An air cylinder needs its rod sealed and guided at the front, by a piece that mechanics can push out by hand for a seal change. Datum is the face toward the piston. The bore is 12.7 mm and ends in a shoulder at 14.4 mm, open to 9.9 mm beyond it. Air for the return stroke enters from the side at about 6.7 mm through a 1 mm hole, and must reach the piston even while its 10 mm cushion washer lies against the gland. The ground rod is 4.72 mm, with a U-cup of 4.76 × 7.96 × 1.6 mm. An O-ring of 11 × 1 mm seals the outside. An M3 set screw comes in radially at 12 mm and is tightened to 0.15 N m. A slide tail 9.5 mm across comes back to 4.7 mm from the datum. Pressure reaches 8 bar and the washer strikes with 400 N. Plan for 800 a year.

Phosphor bronze runs well on a steel rod, and every sealing diameter can be turned in one chucking.

The gland is a slip-fit cartridge of 12.68 mm. Air pressure and the washer's blow both push it against the shoulder, so the set screw only has to keep it from drifting back. The front is hollowed to 9.9 mm for the slide's tail, which leaves a 4.2 mm web for the cup and a short rod bearing.

The first 7.3 mm is reduced to 11.6 mm, so air from the side hole flows round it. A cross of grooves, 0.4 mm deep, lets that air under the seated washer. The cup snaps in past a 7 mm rim, with no retaining ring.

The hollow leaves thin walls: 0.7 mm under the O-ring and 0.85 mm under the set screw. The O-ring groove is therefore only 0.7 mm deep to the bore, 30% squeeze when centred, so that it still seals when the screw pushes the gland aside. The screw must get no more than its 0.15 N m: the usual torque for an M3 would dent the wall toward the slide's tail, which has only 0.2 mm of room all round.

CAD program (CadQuery, mm):

```python
"""Rod gland. Along z from the face that the bumper meets."""

import cadquery as cq

LEAD = 0.3  # lead-in at fits and threads
BORE = 12.7
ROD_D = 4.76
CUP_SECTION = 1.6
CUP_GROOVE = 1.85
CORD = 1
CORD_GROOVE = 1.5
LAND = 0.8  # beside each groove
GLAND_D, GLAND_WEB = BORE - 0.02, 4.2  # a close slip fit, which keeps it near the axis under the set screw
GLAND_NECK_D, GLAND_NECK_L = 11.6, 7.3  # air flows round the neck
GLAND_MOUTH_D = 7  # the cup's groove is open toward the piston, but for a low rim that the cup snaps past
AIR_GROOVE_W, AIR_GROOVE_DEPTH = 1.5, 0.4  # a cross in the face, which lets air under the seated bumper
GLAND_RING_Z = GLAND_NECK_L + LAND
GLAND_ROOT_D = 11.3  # floor of the O-ring's groove; the ring stays squeezed on the set screw's side too
KEEPER_GROOVE = 3.2
KEEPER_Z = GLAND_RING_Z + CORD_GROOVE + LAND
GLAND_L = KEEPER_Z + KEEPER_GROOVE + LAND
RECESS_D = 9.9

r, neck_r, mouth_r, recess_r = GLAND_D / 2, GLAND_NECK_D / 2, GLAND_MOUTH_D / 2, RECESS_D / 2
gland = (
    cq.Workplane("XZ")
    .polyline([(mouth_r + LEAD, 0), (neck_r - LEAD, 0), (neck_r, LEAD), (neck_r, GLAND_NECK_L), (r, GLAND_NECK_L), (r, GLAND_L - LEAD), (r - LEAD, GLAND_L),
               (recess_r + LEAD, GLAND_L), (recess_r, GLAND_L - LEAD), (recess_r, GLAND_WEB), (ROD_D / 2, GLAND_WEB), (ROD_D / 2, LAND), (mouth_r, LAND),
               (mouth_r, LEAD)])
    .close()
    .revolve(360, (0, 0, 0), (0, 1, 0))
)

# Grooves for the cup, the O-ring and the set screw
for inner, z, depth, width in ((ROD_D / 2, LAND, CUP_SECTION, CUP_GROOVE), (GLAND_ROOT_D / 2, GLAND_RING_Z, CORD, CORD_GROOVE),
                               (neck_r, KEEPER_Z, CORD, KEEPER_GROOVE)):
    groove = (
        cq.Workplane("XZ")
        .moveTo(inner, z)
        .rect(depth, width, centered=False)
        .revolve(360, (0, 0, 0), (0, 1, 0))
    )
    gland = gland.cut(groove)

for length, width in ((GLAND_D, AIR_GROOVE_W), (AIR_GROOVE_W, GLAND_D)):
    gland = gland.cut(cq.Workplane("XY").box(length, width, AIR_GROOVE_DEPTH, centered=(True, True, False)))

result = gland
```
